Ahead of the solar panel the robot's frame is open on top. We need a cover there that also carries the weather sensor's stack, less than half a kilo. Nobody stands on it.

Datum is the middle of the cover, x forward, y left. The panel's edge is at x = −168, the frame's front at 167, its sides at y = ±270. All supports are level. A plastic cap closes each end of the front tube: it starts at y = ±270, runs from x = 140 to 169 and stands 2 mm higher than the supports. 4.2 mm tapping screws go into the side rails at x = −80 and 82, y = ±257.5, and into the front tube at x = 154.5, y = ±60. Three posts with M4 screws stand at (−70, −30), (−30, −150) and (12, 45).

The stack is centred at x = 100 on three M4 rods, 40 mm from its centre at 60, 180 and 300°, and two thin cables go down its middle. Full sun, with swings of 40 °C either way. Make 20 a year.

A flat sheet on level supports is enough. I use 3 mm acrylic: it stands years of sun without a coating, and the laser leaves its edge finished. It is brittle, so the posts matter, and so does letting it move.

Between the side rails' screws it spans 515 mm. At 70 millionths per degree, 40 °C changes that by 1.4 mm, or 0.7 at each side. So the holes for frame and posts are 5.8 mm, which gives a 4.2 mm screw 0.8 mm all round. With normal clearance holes the sheet would pull on its screws and could crack there.

The three rods of the stack sit close together and move with the sheet, so 4.5 mm holes do there. A 12 mm hole in their middle passes the cables.

The outline is 334 x 537 mm. It ends flush with the frame's front and leaves 1 mm to the panel. At the frame's full width of 540 mm its edges would touch the caps of the front tube, and 40 °C makes it grow by 0.8 mm at each side, so it would jam between them and could crack. The width of 537 mm leaves 1.5 mm to each cap. Corners have a 2 mm radius.

The part in CadQuery (millimetres):

```python
"""Deck."""

import cadquery as cq

TUBE = 25
WIDTH, REAR, FRONT = 540, -828, 707  # x along the robot; less DECK_X it counts from the cover's middle
RAIL_Y = (WIDTH - TUBE) / 2
CLEAR = {2: 2.4, 2.2: 2.6, 2.9: 3.4, 3: 3.4, 4: 4.5, 4.2: 4.8, 5: 5.5, 6: 6.6, 8: 9}  # clearance holes
PANEL_L = 1200
DECK_T, DECK_L, DECK_W = 3, FRONT - REAR - PANEL_L - 1, WIDTH - 3  # room to grow between the front tube's caps
DECK_X = FRONT - DECK_L / 2
DECK_SCREW_X, DECK_SCREW_Y = (460, 622), 60  # along the rails; in the front tube
DECK_SCREWS = [(x, s * RAIL_Y) for x in DECK_SCREW_X for s in (-1, 1)] + [(FRONT - TUBE / 2, s * DECK_SCREW_Y) for s in (-1, 1)]
DECK_POSTS = [(470, -30), (510, -150), (552, 45)]  # x and y of the three posts
SHIELD_X = 640
TIE_R = 40


def make_deck():
    return (
        cq.Workplane("XY")
        .rect(DECK_L, DECK_W)
        .extrude(DECK_T)
        .edges("|Z")
        .fillet(2)
        .faces(">Z")
        .workplane(origin=(0, 0, DECK_T))
        .pushPoints([(x - DECK_X, y) for x, y in DECK_SCREWS + DECK_POSTS])
        .hole(CLEAR[4.2] + 1)  # room to grow in the sun
        .faces(">Z")
        .workplane(origin=(SHIELD_X - DECK_X, 0, DECK_T))
        .polarArray(TIE_R, 60, 360, 3)
        .hole(CLEAR[4])
        .pushPoints([(0, 0)])
        .hole(12)
    )


result = make_deck()
```
